Two 6 mm cables and a 10 mm vacuum hose come down through the middle of a delta robot's head plate, then hang in loops to the moving arms. Fix all three where they leave the plate, so that each loop below keeps its length.

Datum is the centre of the plate's 70 mm bore, on its underside. Two M5 threads are ready at x = ±44 mm. Cables and hose may pass anywhere within the bore. The drives leave a free circle of 65 mm radius round the centre.

The arms tug at the loops about 75 times a minute, all day. The clamp must not cut or flatten the hose. Cables have moulded plugs on their ends, so they cannot be threaded through a closed hole. Daily washdown above packed food. Fifty a year.

The clamp is a bar of tough white elastomer, 104 × 16 × 10 mm, that spans the bore and takes an M5 screw at each end. Its corners are rounded by 6 mm, and it stays well inside the free circle. The elastomer creeps under the screws' heads and lets them slacken, so both screws go in with food-grade thread lock. Without it they could work out and drop on the food.

Because of the plugs, each eye is open to one side through a slit. The cables are pressed in sideways through slits of 4 mm, and the hose through one of 6 mm. The eyes are 5.6 and 9.6 mm wide, 0.4 mm less than what they hold. That grips each over some three quarters of its girth, without loose jaws or further screws over the food, and squeezes the hose only slightly.

The eyes' rims are rounded by 1 mm, above and below. On sharp rims, hose and cables would chafe at every tug. Between the rounds, 8 of the clamp's 10 mm stay straight to grip.

The eyes sit at −20, −7 and +12 mm, well within the bore, so cables and hose run straight down. At least 7 mm of material stays between them, and 5 mm between their rounded rims.

For fifty a year I mill the clamp from plate. A mould would cost more than the parts.

The model, in FreeCAD:

```python
"""Head clamp. It grips both cables and the hose where they leave the head plate, so that each loop below keeps its length.
z points up; the origin is at the clamp's mid-thickness, 5 mm below the datum on the plate's underside."""

import FreeCAD as App
import Part
from FreeCAD import Vector

CLIP_WIDTH = 10
CABLE_EYE = (5.6, 4)
HOSE_EYE = (9.6, 6)
EYE_ROUND = 1  # hose and cables would chafe on a sharp rim
HEAD_CLAMP, HEAD_CLAMP_EYES, HEAD_CLAMP_SCREWS = (104, 16), (-20, -7, 12), [(-44, 0), (44, 0)]
ALL_EYES = (CABLE_EYE, CABLE_EYE, HOSE_EYE)
CLEAR = {3: 3.4, 4: 4.5, 5: 5.5, 6: 6.6, 8: 9, 10: 11, 12: 13.5}
Z = Vector(0, 0, 1)


def oblong(width, height, radius, z0, z1):
    box = Part.makeBox(width, height, z1 - z0, Vector(-width / 2, -height / 2, z0))
    return box.makeFillet(radius, [e for e in box.Edges if e.BoundBox.ZLength > (z1 - z0) / 2])


def holes(part, points, d, depth):
    # each cylinder's seam faces +y, where the slits open
    return part.cut([Part.makeCylinder(d / 2, depth, p, Z).rotated(p, Z, 90) for p in points])


def level(points, z):
    return [Vector(x, y, z) for x, y in points]


def slit_eyes(part, places, sizes):
    """The rims are rounded while the eyes are still whole circles; then the slits are cut."""
    for x, (d, _) in zip(places, sizes):
        part = holes(part, [Vector(x, 0, -CLIP_WIDTH / 2)], d, CLIP_WIDTH)
    rims = [e for e in part.Edges if isinstance(e.Curve, Part.Circle) and e.Curve.Radius < 5]  # the bar's corners are wider
    part = part.makeFillet(EYE_ROUND, rims)
    for x, (_, slit) in zip(places, sizes):
        part = part.cut(Part.makeBox(slit, 12, 2 * CLIP_WIDTH, Vector(x - slit / 2, 0, -CLIP_WIDTH)))
    return part


clamp = oblong(*HEAD_CLAMP, 6, -CLIP_WIDTH / 2, CLIP_WIDTH / 2)
clamp = slit_eyes(clamp, HEAD_CLAMP_EYES, ALL_EYES)
clamp = holes(clamp, level(HEAD_CLAMP_SCREWS, -CLIP_WIDTH / 2), CLEAR[5], CLIP_WIDTH)  # both screws go in with food-grade thread lock

result = clamp
Part.show(result)
```
